Right-hand side wall of a tracked mower's chassis. Datum: floor under the sprocket axis; x ahead, z up, y outward from the centre plane.

- Inner face at y 265; a deck butts against it at z 321 to 326.
- Two 60 mm square cross beams pass through at x 232 and 715, z 115 to 175.
- Wheel motor, 105 mm body, passes through freely at (0, 258).
- Lift-arm pin, 30 mm spigot, at (495, 330), loaded to 5 kN at y 317. Outside, an 8 mm doubler, 190 × 90 mm, is welded to the wall and to the pin's 50 mm collar.
- Rear hoop foot rests at z 375 on M8 bolts at (x, y) (-26, 312), (200, 312), (352, 309).
- Front hoop foot rests at z 500 on M8 bolts at (618, 205), (639, 205).
- Track's inner edge: y 363.
- A moving belt, y 229 to 258, reaches z 491 at x 656 and z 513 at x 700.
- Lashing with 25 mm pins at (-120, 185) and (1012, 268), 7 kN each.
- Hands must reach belts inside.
- 120 a year.

The wall ties arm pivot, beams and both hoops together, so I make it one 5 mm S355 sheet, laser-cut and folded. All the positions then come from one cutting.

The rear hoop needs a seat outside the wall. The top edge folds outward into a ledge that ends at y 352, 11 mm short of the track. The front hoop needs one inside, so a second flange folds inward to y 194. It stops at x 650, because further forward the rising belt would strike it; from there the wall stands straight up beside the belt. Both bends have an 8 mm inside radius.

Notches 60.4 mm wide, open at the bottom, let the wall drop over the beams. The motor gets a 120 mm hole and the pin 30.3 mm. The pin's load acts 50 mm out from the wall and bends it with 250 N m. At the collar's edge the sheet alone would see 6 × 250,000 / (2π × 25 × 5²) = 382 MPa, above its yield of 355, so it must not go without the doubler. Beyond the doubler's edge, 45 mm from the pin's axis, the sheet sees 212 MPa. Each 30 mm eye keeps 17 mm of metal round it: 7,000 / (2 × 17 × 5) = 41 MPa. Two 190 × 60 mm slots let a hand in to the belts.

The part in FreeCAD (millimetres):

```python
"""Chassis wall right.

The origin lies on the sprocket axis at the wall's inner face: 258 above the floor and 265 from the centre plane. x points ahead, z up and y inward.
"""

import math
import FreeCAD as App
import Part
from FreeCAD import Vector

CLEAR = {3: 3.4, 4: 4.5, 5: 5.5, 6: 6.6, 8: 9, 10: 11, 12: 13.5, 14: 15.5, 16: 17.5}  # clearance holes
SPROCKET = (0, 258)
PLATE_BEND_R = 8  # inside, in 5 mm S355
WALL_Y = 270
WALL_T = 5
BELLY_Z = 115
BEAMS_X = (232, 715)
BEAM_SIZE = 60
LEDGE_X, LEDGE_Z, LEDGE_Y = (-90, 372), 375, 352
PEDESTAL_X, PEDESTAL_Z, PEDESTAL_Y, PEDESTAL_FOLD_X = (607, 700), 500, 194, 650  # the fold ends short, so that the arm belt rises past it
MOTOR_BODY = (105, 150)
EYES, EYE_D, EYE_R = [(-120, 185), (1012, 268)], 30, 32  # for lashing and towing, in each wall
FOOT_BOLTS = [(-26, 312), (200, 312), (352, 309)]
FRONT_FOOT_BOLTS = [(618, 205), (639, 205)]
PIVOT = (495, 330)
PIVOT_D = 30
DOWN = Vector(0, 0, -1)
RIGHT = Vector(0, -1, 0)


def polar(radius, angle, centre=(0, 0)):
    return centre[0] + radius * math.cos(math.radians(angle)), centre[1] + radius * math.sin(math.radians(angle))


def on_wall(p):
    """A point (x, z) of the chassis on the wall's inner face."""
    return Vector(p[0] - SPROCKET[0], 0, p[1] - SPROCKET[1])


def outline(points):
    """A face from corners (x, z), rounded corners (x, z, r) and points [x, z] that an arc passes through."""
    spots, runs = [on_wall(p) for p in points], []
    for k, p in enumerate(points):
        here = spots[k]
        if isinstance(p, list):
            runs.append((None, here, None))
        elif len(p) == 3:
            back = (spots[k - 1] - here).normalize()
            on = (spots[(k + 1) % len(points)] - here).normalize()
            half = back.getAngle(on) / 2
            cut = p[2] / math.tan(half)
            middle = here + (back + on).normalize() * (p[2] / math.sin(half) - p[2])
            runs.append((here + back * cut, middle, here + on * cut))
        else:
            runs.append((here, None, here))
    edges = []
    for k, (start, middle, end) in enumerate(runs):
        before, after = runs[k - 1][2], runs[(k + 1) % len(runs)][0]
        if middle is not None:
            edges.append(Part.Arc(before if start is None else start, middle, after if end is None else end).toShape())
        if end is not None and after is not None and (after - end).Length > 1e-6:
            edges.append(Part.LineSegment(end, after).toShape())
    return Part.Face(Part.Wire(edges))


def flange(fold, outer_y, edge_y):
    """A bend and its leg on top of the wall, along the fold. outer_y: the wall face outside the bend; edge_y: the free edge of the leg."""
    start, end = on_wall(fold[0]), on_wall(fold[1])
    way = 1 if edge_y > outer_y else -1
    outer_r = PLATE_BEND_R + WALL_T
    axis_y = outer_y + way * outer_r

    def at(y, z):
        return Vector(start.x, y, start.z + z)

    def bend(r):
        u = r * math.sqrt(0.5)
        return Part.Arc(at(axis_y - way * r, 0), at(axis_y - way * u, u), at(axis_y, r)).toShape()

    profile = Part.Wire([
        bend(outer_r),
        Part.LineSegment(at(axis_y, outer_r), at(edge_y, outer_r)).toShape(),
        Part.LineSegment(at(edge_y, outer_r), at(edge_y, PLATE_BEND_R)).toShape(),
        Part.LineSegment(at(edge_y, PLATE_BEND_R), at(axis_y, PLATE_BEND_R)).toShape(),
        bend(PLATE_BEND_R),
        Part.LineSegment(at(axis_y - way * PLATE_BEND_R, 0), at(outer_y, 0)).toShape(),
    ])
    return Part.Face(profile).extrude(end - start)


def bore(points, way, d, depth):
    """Cutters for holes, from each point along a direction."""
    return [Part.makeCylinder(d / 2, depth, p, way) for p in points]


def slot(x, z, length, width):
    """A slot's outline, centred at (x, z)."""
    u, r = (length - width) / 2, width / 2
    return outline([(x - u, z - r), (x + u, z - r), [x + u + r, z], (x + u, z + r), (x - u, z + r), [x - u - r, z]])


def ear(eye, start, end):
    return [polar(EYE_R, start, eye), list(polar(EYE_R, (start + end) / 2, eye)), polar(EYE_R, end, eye)]


WALL_IN = WALL_Y - WALL_T


def make_chassis_wall_right():
    ledge, pedestal = LEDGE_Z - WALL_T - PLATE_BEND_R, PEDESTAL_Z - WALL_T - PLATE_BEND_R
    ledge_fold, pedestal_fold = [(LEDGE_X[1], ledge), (LEDGE_X[0], ledge)], [(PEDESTAL_FOLD_X, pedestal), (PEDESTAL_X[0], pedestal)]
    notches = [(x + u, z) for x in BEAMS_X for u, z in ((-BEAM_SIZE / 2 - 0.2, BELLY_Z), (-BEAM_SIZE / 2 - 0.2, BELLY_Z + BEAM_SIZE), (BEAM_SIZE / 2 + 0.2, BELLY_Z + BEAM_SIZE), (BEAM_SIZE / 2 + 0.2, BELLY_Z))]
    relief = [(PEDESTAL_X[1], PEDESTAL_Z), (PEDESTAL_FOLD_X + 6, PEDESTAL_Z), (PEDESTAL_FOLD_X + 6, pedestal - 6, 2), (PEDESTAL_FOLD_X, pedestal - 6, 2)]
    wall = outline([(LEDGE_X[0], 232, 12), *ear(EYES[0], 115, 246), (-30, BELLY_Z, 20), *notches, (870, BELLY_Z, 10), (982, 227, 20), *ear(EYES[1], -72, 78), (982, 307, 8), (982, 334, 6),
                    (760, 338, 30), (PEDESTAL_X[1], 420, 30), *relief, *pedestal_fold,
                    (PEDESTAL_X[0], 400, 30), (560, 381, 30), (415, 381, 20), (390, 352, 10), (LEDGE_X[1], 352, 5), *ledge_fold]).extrude(RIGHT * WALL_T)
    wall = wall.fuse([
        flange(ledge_fold, 0, WALL_IN - LEDGE_Y),
        flange(pedestal_fold, -WALL_T, WALL_IN - PEDESTAL_Y),
    ]).removeSplitter()

    cutters = bore([on_wall(SPROCKET)], RIGHT, MOTOR_BODY[0] + 15, WALL_T)
    cutters += bore([on_wall(PIVOT)], RIGHT, PIVOT_D + 0.3, WALL_T)
    cutters += bore([on_wall(p) for p in EYES], RIGHT, EYE_D, WALL_T)
    cutters += [slot(x, z, 190, 60).extrude(RIGHT * WALL_T) for x, z in ((460, 200), (810, 235))]  # hand holes to the belts
    cutters += bore([Vector(x - SPROCKET[0], WALL_IN - y, LEDGE_Z - SPROCKET[1]) for x, y in FOOT_BOLTS], DOWN, CLEAR[8], WALL_T)
    cutters += bore([Vector(x - SPROCKET[0], WALL_IN - y, PEDESTAL_Z - SPROCKET[1]) for x, y in FRONT_FOOT_BOLTS], DOWN, CLEAR[8], WALL_T)
    return wall.cut(cutters)


result = make_chassis_wall_right()
Part.show(result)
```
